A raised hood on the roof of a punch press is open at its near end. This piece closes that end and leads down to the lower roof. y runs back along the machine, x from its middle, z up from the floor.
- Hood's end: at y 2,421.5, 680 mm wide at z 2,074 and 592 wide at its top, z 2,215. The outside should continue without a step in height or width.
- Lower roof: flat at z 2,074 and 714 wide, ending at y 2,418.5. The piece belongs to this roof and comes off with it, while the hood stays.
- No upright face toward the operator.
- Screw heads 10.5 mm across at x ±347, y 2,300 must stay free.
- It carries only itself.
- Yearly need: 60.

The hood's outline fixes one end of this piece, and the roof fixes its foot. What was left to choose is how it comes down. A sloping face drops 139 mm over 328.5 mm, about 23 degrees, so no upright wall faces the operator.

Two triangular cheeks close the sides. They lean inward like the hood's own sides and stand at x 340, which leaves the roof's screw heads free by nearly 2 mm.

Face and cheeks are one blank of 2 mm DC01 with two bends, laser-cut, so the long slanting edges need no weld. The front edge is set so that the inner corner of the sheet just touches the roof, where it is welded. Powder coating follows.

The piece's outer face ends 3 mm short of the hood. The slope's rear edge is cut square to the sheet, so its underside reaches 0.8 mm further back and leaves 2.2 mm. Roof and hood can then be lifted separately.

CAD program (FreeCAD, mm):

```python
"""Ram hood nose."""

import FreeCAD as App
import Part
from FreeCAD import Vector
from math import atan2, degrees, sin, tan

SKIN, SKIN_R = 2, 4  # covers and panels, and the inner radius of their bends
ROOF_Z = 2074
ROOF_SEAM_Y = 2420
RAM_HOOD_Y, RAM_HOOD_Z, RAM_HOOD_FOOT, RAM_HOOD_HALF = 2090, 2215, 340, 296


def sides_of(loop):
    return list(zip(loop, loop[1:] + loop[:1]))


def normal_of(loop):
    return (loop[1] - loop[0]).cross(loop[2] - loop[1]).normalize()


def set_back(loop, normal, backs):
    """The loop with each side moved inward by its own amount."""
    ways = [(b - a).normalize() for a, b in sides_of(loop)]
    points = []
    for k, corner in enumerate(loop):
        before = corner + normal.cross(ways[k - 1]) * backs[k - 1]
        after = corner + normal.cross(ways[k]) * backs[k]
        turn = ways[k - 1].cross(ways[k]).dot(normal)
        points.append(before + ways[k - 1] * ((after - before).cross(ways[k]).dot(normal) / turn))
    return points


def face_of(points):
    return Part.Face(Part.makePolygon(points + points[:1]))


def fold(t, r, top, flanks):
    """One bent blank of thickness t, with inner bend radius r. Facets are the flats of its outer face, with sharp corners.

    All facets run counterclockwise seen from outside. flanks maps a side of the top to the facet
    bent down from it, whose first side is the shared edge.
    """
    normal = normal_of(top)
    angles = {m: normal.getAngle(normal_of(flank)) for m, flank in flanks.items()}
    backs = [tan(angles[m] / 2) * (r + t) if m in angles else 0 for m in range(len(top))]
    top_flat = set_back(top, normal, backs)
    solids = [face_of(top_flat).extrude(normal * -t)]
    for m, flank in flanks.items():
        flank_normal = normal_of(flank)
        flat = set_back(flank, flank_normal, [backs[m], 0, 0])
        solids.append(face_of(flat).extrude(flank_normal * -t))

        # the bend runs only where both flats reach it
        a, b = sides_of(top_flat)[m]
        d, c = flat[:2]
        way = (b - a).normalize()
        a, b = a + way * max((c - a).dot(way), 0), b + way * min((d - b).dot(way), 0)
        under = normal * -t
        section = face_of([a, b, b + under, a + under])
        solids.append(section.revolve(a - normal * (r + t), way, degrees(angles[m])))
    return solids[0].fuse(solids[1:], 1e-4).removeSplitter()


lean = atan2(RAM_HOOD_FOOT - RAM_HOOD_HALF, RAM_HOOD_Z - ROOF_Z)
back_y, foot_z = ROOF_SEAM_Y - 1.5, ROOF_Z + SKIN * sin(lean)
foot_right, foot_left = (Vector(s * RAM_HOOD_FOOT, back_y, foot_z) for s in (1, -1))
top_right, top_left = (Vector(s * RAM_HOOD_HALF, back_y, RAM_HOOD_Z) for s in (1, -1))
tip_right, tip_left = (Vector(s * RAM_HOOD_FOOT, RAM_HOOD_Y, ROOF_Z + 1.85) for s in (1, -1))

result = fold(
    SKIN,
    SKIN_R,
    [tip_right, top_right, top_left, tip_left],
    {0: [top_right, tip_right, foot_right], 2: [tip_left, top_left, foot_left]},
)
Part.show(result)
```
